Wanted: a holder for the motor and crank that swing a robot's arm. It hangs on the front of a column. Datum: column centreline, front face, top edge; y forward, z up.

- Column: M4 threads at x ±14, z -14; 3 mm pins at x ±9, z -5, standing 5.5 mm out.
- Motor: 43 mm diameter, 31 long, shaft up, axis at y 32, mounting face at z 23. Pilot 12 mm, four M3 on a 20 mm square. A lead in a 6.6 mm sleeve leaves it to the right at y 38, z 14 and can't be unplugged.
- Crank bearing: 37 mm outside, 4 wide, underside at z 26.5, coaxial with the motor. A 36 mm crank disc starts at z 31.
- Above z 17 the arm's skirt swings to 4.5 mm in front of the column.
- Seen from the front, an electronics box stands close on the left: its wall is 29.5 mm from the column's centreline.

Worst load: 127 N sideways on the crank pin at z 70.5. Grit, oil mist. We build 200 a year.

Motor and crank bearing must share an axis, so one block of milled 6061 holds both. From below, a 44 mm bore takes the motor; from above, a 37 mm seat takes the bearing. A 3 mm web between them carries the motor on four countersunk screws, whose heads stay under the crank.

The lead can't be unplugged, so its 7 mm slot is open at the bottom, and the motor goes in with the lead attached.

The body starts 7 mm in front of the column, clear of the skirt. Only a lug 40 mm wide reaches back, below the column's top. It hangs 11 mm lower than the body, so a key reaches the two M4 screws under the motor.

The sideways load makes 127 x 75.5 = 9.6 N m about the pins. At 18 mm apart each takes about 530 N, roughly 35 MPa on the hole's wall, so the screws needn't hold by friction.

CAD program (build123d, mm):

```python
"""Sweep block.

The origin lies on the bench under the column's axis: x points right as seen from the front, y to the back, z up.
The column's front face is at y -26 and its top edge at z 100.
"""

from math import radians, tan
from build123d import *

def grid(first, second):
    return [(a, b) for a in first for b in second]


def square(a, b=None, at=(0, 0)):
    """The corners of a hole pattern a by b."""
    b = b or a
    return grid((at[0] - a / 2, at[0] + a / 2), (at[1] - b / 2, at[1] + b / 2))


def both(half, middle=0):
    return middle - half, middle + half


CLEARANCE = {2.5: 2.9, 3: 3.4, 4: 4.5, 5: 5.5, 6: 6.6}
SUNK_HEAD = 2.24  # ISO 10642, times the thread's diameter
SLIP = 0.02
LEAD_IN = 0.4
B6706 = (30, 37, 4)
COLUMN = 52
COLUMN_TOP = 100
CAM_Y = -58
SWEEP_X, SWEEP_Y, SWEEP_Z, SWEEP_BAND, SWEEP_BAND_PROUD = both(28.5), (-86, -33), (92, 130), 20, (0.8, 1.5)
SWEEP_LUG_Z, SWEEP_SCREWS, SWEEP_DOWELS = (81, COLUMN_TOP), [(-14, 86), (14, 86)], [(-9, 95), (9, 95)]
GEARMOTOR = 43
GEARMOTOR_Z = (92, 123)
GEARMOTOR_SCREWS = square(20)
SWEEP_CABLE, SWEEP_SLOT = (-64, 114), 7  # the slot is open below, so that the motor goes in with its lead on
CRANK_SEAT = 126.5
CRANK_FLOOR = 126
AXES = {"X": Vector(1, 0, 0), "Y": Vector(0, 1, 0), "Z": Vector(0, 0, 1)}
PLANES = {"X": Plane.YZ, "Y": Plane.XZ, "Z": Plane.XY}


def outline(*corners):
    """A sketch through corners (a, b), each rounded if it has a radius: (a, b, r)."""
    with BuildSketch() as sketch:
        with BuildLine():
            Polyline(*[c[:2] for c in corners], close=True)
        make_face()
        for a, b, r in (c for c in corners if len(c) == 3 and c[2]):
            fillet(sketch.vertices().sort_by_distance((a, b, 0))[0], r)
    return sketch.sketch


def rect(across, up, r=0):
    return outline((across[0], up[0], r), (across[1], up[0], r), (across[1], up[1], r), (across[0], up[1], r))


def slot(start, end, width):
    with BuildSketch() as sketch:
        SlotArc(Edge.make_line(start, end), width)
    return sketch.sketch


def pad(axis, span, sketch, mode=Mode.ADD):
    """Extrudes a sketch along X, Y or Z over a span."""
    extrude(Pos(AXES[axis] * span[0]) * (PLANES[axis] * sketch), span[1] - span[0], AXES[axis], mode=mode)


def pocket(axis, span, sketch):
    pad(axis, span, sketch, Mode.SUBTRACT)


def on(side, level, *points):
    """Places on the face that looks toward side, each with its z pointing out of the piece."""
    plane, out = PLANES[side[1]], AXES[side[1]] * (1 if side[0] == "+" else -1)
    return [Plane(plane.from_local_coords(p) + AXES[side[1]] * level, plane.x_dir, out).location for p in points]


def sink(places, *steps):
    """Round holes, by their (diameter, depth) from the mouth inward."""
    corners = [(0, 0), *[(d / 2, -depth) for d, depth in steps]]
    if steps[-1][0]:
        corners.append((0, -steps[-1][1]))
    cutter = Solid.revolve(Face(Wire.make_polygon([(r, 0, z) for r, z in corners])), 360, Axis.Z)
    add([place * cutter for place in places], mode=Mode.SUBTRACT)


def point_of(d, depth):
    return (0, depth + d / 2 / tan(radians(70)))


def hole(places, d, depth, blind=False):
    sink(places, (d, 0), (d, depth), *[point_of(d, depth)] * blind)


def seat(places, d, depth):
    """A bearing seat or register, with its lead-in."""
    sink(places, (d + 2 * LEAD_IN, 0), (d, LEAD_IN), (d, depth))


def reamed(places, d, depth, blind=True):
    """A reamed hole with its lead-in; a blind one is drilled a little deeper."""
    drill = round(d - 0.2, 1)
    sink(places, (d + 0.6, 0), (d, 0.3), (d, depth), *[(drill, depth), (drill, depth + 0.8), point_of(drill, depth + 0.8)] * blind)


def countersunk(places, m, depth):
    mouth = SUNK_HEAD * m + 0.04
    sink(places, (mouth, 0), (CLEARANCE[m], (mouth - CLEARANCE[m]) / 2), (CLEARANCE[m], depth))


top, band = SWEEP_Z[1] + SWEEP_BAND_PROUD[1], both(SWEEP_BAND)
with BuildPart() as part:
    pad("Z", SWEEP_Z, rect(SWEEP_X, SWEEP_Y))
    pad("Z", (SWEEP_Z[0], top), rect(band, (SWEEP_Y[0] - SWEEP_BAND_PROUD[0], SWEEP_Y[1])))
    pad("Y", (SWEEP_Y[1], -COLUMN / 2), rect(band, SWEEP_LUG_Z))
    hole(on("-Z", SWEEP_Z[0], (0, CAM_Y)), GEARMOTOR + 1, GEARMOTOR_Z[1] - SWEEP_Z[0])
    seat(on("+Z", top, (0, CAM_Y)), B6706[1], top - CRANK_SEAT)
    hole(on("+Z", top, (0, CAM_Y)), B6706[1] - 1.4, top - CRANK_FLOOR)
    seat(on("-Z", GEARMOTOR_Z[1], (0, CAM_Y)), 12 + SLIP, 6)
    countersunk(on("+Z", CRANK_FLOOR, *[(x, CAM_Y + y) for x, y in GEARMOTOR_SCREWS]), 3, 6)
    pocket("X", (GEARMOTOR / 2 - 4, SWEEP_X[1]), slot((SWEEP_CABLE[0], SWEEP_Z[0]), SWEEP_CABLE, SWEEP_SLOT))
    hole(on("+Y", -COLUMN / 2, *SWEEP_SCREWS), CLEARANCE[4], -COLUMN / 2 - SWEEP_Y[1])
    reamed(on("+Y", -COLUMN / 2, *SWEEP_DOWELS), 3 + SLIP, 6)

result = part.part
```
